Hire staff put thigh cuffs on many people a day, and each cuff's rear pad looks the same either way up, so it needs a bright mark that shows the outer side and which end points down. The mark is sewn on a dark cloth band, 0.5 mm thick, that lies upright on the pad, on a curve of 74 mm radius; from the band's centre it is 92 mm high, about 19 mm wide in the middle and 32 mm at its ends. It sees sweat, rain and washing, carries no load, and 40,000 are needed a year.

A mark that carries nothing should add no stiffness to a pad that has to bend round a thigh. A strip of orange fabric, 0.5 thick, does that and can be sewn with the thread and machine used for the band.

It is 8 wide and 30 long. At 8 it leaves about 5 mm of dark band on each side, even at the band's narrowest place, so the colour stands out. At 30 it fits into one half of the band. Sewn from the centre downward, it points to the lower end.

The shape is a plain rectangle, cut on a steel-rule die with little waste. Left and right cuffs use the same piece.

The model, in build123d:

```python
"""Pad tab, curved as it lies on the band. The origin is on the axis of the pad's curve, level with the tab's middle, which is 15 below the band's centre.
x points outward through the tab, and z runs along its length."""

import math
from bisect import bisect
from build123d import *

CLOTH_T = 0.5
REAR_PAD_R = 74
PAD_TAB = (8, 30)


def sin(angle):
    return math.sin(math.radians(angle))


def cos(angle):
    return math.cos(math.radians(angle))


def polar(r, angle):
    return r * cos(angle), r * sin(angle)


def course(rollers, offset=0):
    """The middle line of a sheet that lies offset to the right of a way round rollers (x, y, radius; negative turns right).
    Its stretches are (start, length, x, y, heading, radius); a straight has radius 0."""
    rollers = [(x, y, r + offset) for x, y, r in rollers]
    stretches, s, last = [], 0, None
    for (x0, y0, r0), (x1, y1, r1) in zip(rollers, rollers[1:]):
        span = math.hypot(x1 - x0, y1 - y0)
        heading = math.atan2(y1 - y0, x1 - x0) + math.asin((r0 - r1) / span)
        if last is not None:
            length = (heading - last) * math.copysign(1, r0) % math.tau * abs(r0)
            stretches.append((s, length, x0 + r0 * math.sin(last), y0 - r0 * math.cos(last), last, r0))
            s += length
        length = math.sqrt(span ** 2 - (r0 - r1) ** 2)
        stretches.append((s, length, x0 + r0 * math.sin(heading), y0 - r0 * math.cos(heading), heading, 0))
        s, last = s + length, heading
    return stretches


def run(way):
    return way[-1][0] + way[-1][1]


def stretch_at(way, s):
    return max(bisect([stretch[0] for stretch in way], s) - 1, 0)


def spot(way, s, z=0, offset=0):
    start, _, x, y, heading, r = way[stretch_at(way, s)]
    if r:
        now = heading + (s - start) / r
        return Vector(x - r * math.sin(heading) + (r + offset) * math.sin(now), y + r * math.cos(heading) - (r + offset) * math.cos(now), z)
    return Vector(x + (s - start) * math.cos(heading) + offset * math.sin(heading), y + (s - start) * math.sin(heading) - offset * math.cos(heading), z)


def pad_rollers(centre, r, first, last, straight=12):
    """One arc, with a short straight at each end."""
    ends = [Vector(centre) + Vector(polar(r, angle)) + Vector(polar(straight * way, angle + 90)) for angle, way in ((first, -1), (last, 1))]
    return [(ends[0].X, ends[0].Y, 0), (*centre, r), (ends[1].X, ends[1].Y, 0)]


def pad_tab_way():
    r = REAR_PAD_R + CLOTH_T + CLOTH_T / 2
    half = math.degrees((PAD_TAB[0] / 2 - 1) / r)
    return course(pad_rollers((0, 0), r, -half, half, 1))


way = pad_tab_way()
thickness = CLOTH_T
z0 = -PAD_TAB[1] / 2
z1 = PAD_TAB[1] / 2
first = None
last = None

first, last = 0 if first is None else first, run(way) if last is None else last
marks = [first, *(stretch[0] for stretch in way[1:] if first + 0.01 < stretch[0] < last - 0.01), last]
edges = [Edge.make_line(spot(way, s, z0, -thickness / 2), spot(way, s, z0, thickness / 2)) for s in (first, last)]
for a, b in zip(marks, marks[1:]):
    for offset in (-thickness / 2, thickness / 2):
        points = [spot(way, s, z0, offset) for s in (a, (a + b) / 2, b)]
        edges.append(Edge.make_three_point_arc(*points) if way[stretch_at(way, (a + b) / 2)][5] else Edge.make_line(*points[::2]))

result = Solid.extrude(Face(Wire.combine(edges)[0]), (0, 0, z1 - z0))
```
